In a construction toy a thin bar ties the blocks of an animal's neck together, and a second one carries its chest.
- The gap for it between neighbouring pieces is 5 mm.
- It takes pegs at any of seven places in a row, 10 mm apart, from either face. In use they sit up to 40 mm apart and come from both sides.
- Pegs: 7.86 mm diameter near the tip and slightly thicker toward the root, 4.6 mm long. Some have a collar 8.45 across that must sink 0.7 mm into the bar.
- Neighbouring rows lie 10 mm away.
- It holds a head and neck of about 75 g, through knocks and falls.
- Pressed together and pulled apart by hand.
- 60,000 a year, in the toy's colours.

The hard part is gripping a peg in only 5 mm of thickness. A collar mouth on each face, 8.6 across and 0.7 deep, leaves 3.6 mm. There is no room for a straight land, so the hole narrows from both mouths to a waist of 7.82 in the middle. A peg at that depth is about 0.06 bigger, which is enough to hold.

The bar is 70 x 10 x 5 with rounded ends, in ABS, which moulds with a good surface and takes that strain. Beside the waist the wall is about 1.05 mm. Beside the mouths it is only about 0.6, which is why the mouths are no deeper than the collar needs.

Between the holes, small triangular cores from both faces leave a 1.2 web, so that the thick spots don't sink. All openings face up or down, and a plain two-plate mould makes it.

The model, in CadQuery:

```python
"""Flat rod."""

from math import radians, tan
import cadquery as cq

PITCH = 10
BORE = 7.8  # every socket and rod hole: 8 nominal, less for a wall that fills
MOUTH, MOUTH_FLARE = 8.6, 0.1  # takes a pin's collar, head or barb
FLAT_MOUTH_DEPTH = 0.7  # in the flat rod, so that its thin rims fill
SOCKET_DEPTH = 4.8
LAND = 1.8  # the straight part of a hole
DRAFT, ROUND_DRAFT = 0.6, 1  # of flat and of round faces
SLOPE = tan(radians(ROUND_DRAFT))
ROD, FLAT_ROD, ROD_WALL = 10, 5, 1.25
ROD_CORE, ROD_CORE_APEX, ROD_WEB = 3, 1.6, 1.2  # the triangular cores between holes


def through_hole(length):
    """The room of a standard hole with a mouth at each end, centred on z = 0."""
    top = length / 2
    lead = SOCKET_DEPTH - LAND - FLAT_MOUTH_DEPTH
    end = [
        (0, top),
        ((MOUTH + MOUTH_FLARE) / 2, top),
        (MOUTH / 2, top - FLAT_MOUTH_DEPTH),
        (BORE / 2 + SLOPE * lead, top - FLAT_MOUTH_DEPTH),
    ]
    # too thin for a land: its two leads meet
    waist = (BORE / 2 + SLOPE * (SOCKET_DEPTH - LAND - top), 0)
    return (
        cq.Workplane("XZ")
        .polyline([*end, waist, *[(r, -z) for r, z in reversed(end)]])
        .close()
        .revolve(360, (0, 0, 0), (0, 1, 0))
    )


def rod_body(holes, length, thickness):
    bottom = cq.Workplane("XY").workplane(offset=-thickness / 2)
    rod = bottom.slot2D(length, ROD).extrude(thickness, taper=ROUND_DRAFT)

    hole = through_hole(thickness).val()
    rod = rod.cut(
        cq.Workplane("XY")
        .rarray(PITCH, 1, holes, 1)
        .eachpoint(lambda loc: hole.moved(loc))
    )

    core = (
        cq.Workplane("XY")
        .workplane(offset=-thickness / 2)
        .polyline([
            (0, ROD_CORE_APEX),
            (ROD_CORE / 2, ROD / 2 - ROD_WALL),
            (-ROD_CORE / 2, ROD / 2 - ROD_WALL),
        ])
        .close()
        .extrude((thickness - ROD_WEB) / 2, taper=DRAFT)
    )
    core = core.union(core.mirror("XZ"))
    cores = core.union(core.mirror("XY")).val()
    return rod.cut(
        cq.Workplane("XY")
        .rarray(PITCH, 1, holes - 1, 1)
        .eachpoint(lambda loc: cores.moved(loc))
    )


result = rod_body(7, 7 * PITCH, FLAT_ROD)
```
